Between a robot's shoulder servo and its arm bracket sits a hub that also covers a cable cup; 40,000 are needed a year. Take the middle of the horn's face as datum, with z toward the arm. The horn is 20 mm across, has four M2 threads on a 14 mm circle at 45 degrees, and a notch 2 mm wide and 1.2 mm deep at +y. The bracket's flat back, with matching 2.2 mm holes, lies at z = 10. The still cup is 35.4 mm across and ends at z = 6.2; its inner rim ends at z = −1.6. A flat lead, 3.5 × 1.3 mm, rolls in it between radii 11.9 and 15.5 mm, and leaves past the hub's edge at +x toward the arm. When a pupil forces the arm, 1.8 N m must pass from horn to bracket.

Forced, the joint puts 1.8 / (4 × 0.007) = 64 N across each screw. Friction has to hold that, so at a coefficient of 0.15 each screw must clamp with 64 / 0.15, about 430 N. Plastic clamped that hard would creep and let the arm work loose, so the moulded ABS disc only locates, and four brass sleeves, 4 mm across and 10 mm long, carry the clamp from bracket to horn. Their holes are 3.92 mm over the last 2.8 mm, where they grip, and wider below, so the sleeves press in easily.

A ring comes 1.2 mm down over the horn with 0.07 mm of play all round at its mouth, and a key in the notch sets the angle. The ring stays inside the lead's path.

The lid is 38 mm across, wider than the cup, and its rim stops at z = 6.6, 0.4 mm clear of it. It is hollowed to a 2 mm plate, which gives the lead height to roll. A slot 4.6 mm wide in the edge lets the lead out.

The part in build123d (millimetres):

```python
"""Shoulder disc. The lid and the hub of the lead's cup. Four brass sleeves in it carry the yoke's bracket on the horn."""

import math
from build123d import *

HORN_D = 20
HORN_HOLES = [(7 * math.cos(a), 7 * math.sin(a)) for a in map(math.radians, (45, 135, 225, 315))]
HORN_NOTCH, HORN_PILOT = (2, 1.2), 1.2  # the index notch in a horn's rim, and how far a moulding's ring comes down over it
WIRE, DATA_WIRE = 1.3, 0.9  # thin-wall FEP on fine strands: 20 AWG for ground and supply, 26 AWG between them
LEAD_W = 2 * WIRE + DATA_WIRE
LEAD_WAY = LEAD_W + 1.1
WALL, DRAFT, PIN_DRAFT = 2, 1, 0.6
DISC_D, DISC_T, DISC_RIM, SLEEVE_D = 38, 10, 6.6, 4


def tan(degrees):
    return math.tan(math.radians(degrees))


def belt(circles, inset=0.0):
    """The face inside a belt that runs round the circles."""
    rings = [(Vector(x, y), r - inset) for x, y, r in circles]
    pairs = list(zip(rings, rings[1:] + rings[:1]))
    normals = [math.atan2((b - a).Y, (b - a).X) - math.acos((p - q) / (b - a).length) for (a, p), (b, q) in pairs]
    edges = []
    for k, ((a, p), (b, q)) in enumerate(pairs):
        came, leaves = normals[k - 1], normals[k]
        turn = (leaves - came) % math.tau - (math.tau if p < 0 else 0)
        way = [Vector(math.cos(t), math.sin(t)) for t in (came, came + turn / 2, leaves)]
        edges += [Edge.make_three_point_arc(*(a + w * p for w in way)), Edge.make_line(a + way[2] * p, b + way[2] * q)]
    return Face(Wire(edges))


def oblong(width, height, radius, x=0.0, y=0.0):
    """The four corner circles of a rounded rectangle."""
    return [(x + i * (width / 2 - radius), y + j * (height / 2 - radius), radius) for i, j in ((-1, -1), (1, -1), (1, 1), (-1, 1))]


def prism(face, z0, z1, taper=0.0):
    """The face drawn out from z0 to z1; it narrows on its way by the taper."""
    with BuildPart() as body:
        extrude(face.moved(Location((0, 0, z0))), amount=abs(z1 - z0), dir=(0, 0, math.copysign(1, z1 - z0)), taper=taper)
    return body.part.solid()


def pin(x, y, d, z0, z1, draft=PIN_DRAFT):
    """A post or a bore of diameter d at z0, which widens toward z1."""
    plane, length = Plane((x, y, z0), z_dir=(0, 0, z1 - z0)), abs(z1 - z0)
    return Solid.make_cone(d / 2, d / 2 + length * tan(draft), length, plane) if draft else Solid.make_cylinder(d / 2, length, plane)


def pins(spots, d, z0, z1, draft=PIN_DRAFT):
    return [pin(x, y, d, z0, z1, draft) for x, y in spots]


def horn_seat(top, turn=0.0):
    """A ring that centres the piece in hand on a horn, with a key that clocks it. Brass sleeves under the screws take the torque."""
    r, (width, depth) = HORN_D / 2, HORN_NOTCH
    add(pin(0, 0, HORN_D + 3, -HORN_PILOT, top, DRAFT) - pin(0, 0, HORN_D + 0.14, -HORN_PILOT, top + 1, -DRAFT))
    add(Rot(0, 0, turn) * prism(belt(oblong(width - 0.08, 1.8, 0.2, 0, r - depth + 1)), -HORN_PILOT, top, -PIN_DRAFT))


skirt = DISC_D / 2 - WALL
with BuildPart() as disc:
    add(pin(0, 0, DISC_D, DISC_RIM, DISC_T, -2))
    add(pin(0, 0, 2 * skirt, DISC_RIM - 0.6, DISC_T - WALL, -2), mode=Mode.SUBTRACT)
    add(pins(HORN_HOLES, SLEEVE_D + 2.6, 0, DISC_T - 1))
    horn_seat(DISC_T - 1)
    add(pins(HORN_HOLES, SLEEVE_D - 0.08, 0, DISC_T + 1, 0) + pins(HORN_HOLES, SLEEVE_D + 0.1, DISC_T - 2.8, -0.1, PIN_DRAFT), mode=Mode.SUBTRACT)
    add(prism(belt(oblong(8, LEAD_WAY, 1, skirt + 3)), DISC_RIM - 1, DISC_T + 1), mode=Mode.SUBTRACT)  # the lead leaves for the bracket's leg

result = disc.part
```
